In a screw-driving head, this part guides a bit down into a nose that holds the screw, and carries that nose. Heights are from the nose's top face, upward.
- The nose has an 8 mm socket 17 mm deep, with an M4 set screw 4 mm below its top. It must always face the same way and pull off for service.
- An arm with a 14 mm bore holds the part from 120 to 132 mm, with a clamping screw from the side.
- A bronze bush with a 13 mm socket, 12 mm deep, is pressed on above the arm and rests on it.
- A 9.96 mm bit holder moves its lower end from 144 down to 64 mm. The bit below it measures 4.6 mm across corners.
- Screws with 5.6 mm heads are blown into the nose and must not rise past it.
- Side knocks: 20 N, 62 mm below the nose's top.
- 160 a year.

Three diameters follow from the neighbours, so this is a turned part 160 mm long. The lower 16 mm is a 7.96 mm plug for the nose. The body is 13.96 mm for the arm. The top 12 mm is 13.04 mm, a press fit in the bush. With the bush resting on the arm, the tube cannot drop.

The bore is 5 mm at the lower end: the bit's corners pass, but a 5.6 mm screw head does not. From the top it is opened to 10.5 mm for 81 mm, 1 mm more than the holder's stroke.

A flat 0.5 mm deep on the plug takes the nose's set screw. It fixes the direction and keeps the nose from falling.

The plug's root is the weakest section. There 20 N x 62 mm over 42 mm³ gives 30 MPa. Heat-treated 42CrMo4 resists wear from the bit and dents from the set screw. Thick-walled tube saves deep drilling, and centreless grinding finishes the outside.

The part in CadQuery (millimetres):

```python
"""Guide tube. Origin at the lower end, 16 mm below the nose's top face; the flat clocks the nose and keeps it from dropping."""

import cadquery as cq

TABLE_Z = 720
DIAL_T = 10
DIAL_GAP = 2
DIAL_Z = TABLE_Z + DIAL_GAP
NEST_H = 96
PART_Z = DIAL_Z + DIAL_T + NEST_H
PLATE_T = 15
NOSE_PLATE_Z = 987
HEAD_STROKE = (-80, 80)
NOSE_RAIL_T = 10
NOSE_ARM_T = 12
FLAT = 0.5
RUNNING = 0.04
HOLDER_D = 10
TUBE_D = 14
TUBE_BORE = 5
TUBE_SPIGOT = (13, 12)
TUBE_PLUG = (8, 16)
ARM_TOP_Z = NOSE_PLATE_Z + PLATE_T + NOSE_RAIL_T + NOSE_ARM_T
NOSE_Z = PART_Z + 2  # the nose's tip, 2 above the workpiece
NOSE_ZS = (18, 62)
NOSE_SCREW_AT = 4
TUBE_L = ARM_TOP_Z + TUBE_SPIGOT[1] - (NOSE_Z + NOSE_ZS[1] - TUBE_PLUG[1])

(plug, length), r, seat, shoulder = TUBE_PLUG, (TUBE_D - RUNNING) / 2, TUBE_SPIGOT[0] / 2 + 0.02, TUBE_L - TUBE_SPIGOT[1]
tip = (plug - RUNNING) / 2

flat = (
    cq.Workplane("XY", origin=(0, plug / 2 - FLAT, length - NOSE_SCREW_AT))
    .box(plug, plug, 6, centered=(True, False, True))
)

result = (
    cq.Workplane("XZ")
    .polyline([
        (0, 0), (tip - 0.4, 0), (tip, 0.4), (tip, length), (r, length), (r, shoulder),
        (seat, shoulder), (seat, TUBE_L - 0.8), (seat - 0.3, TUBE_L), (0, TUBE_L),
    ])
    .close()
    .revolve(360, (0, 0, 0), (0, 1, 0))
    .cut(flat)
    .faces(">Z")
    .workplane(origin=(0, 0, TUBE_L))
    .cboreHole(TUBE_BORE, HOLDER_D + 0.5, 1 - HEAD_STROKE[0])
)
```
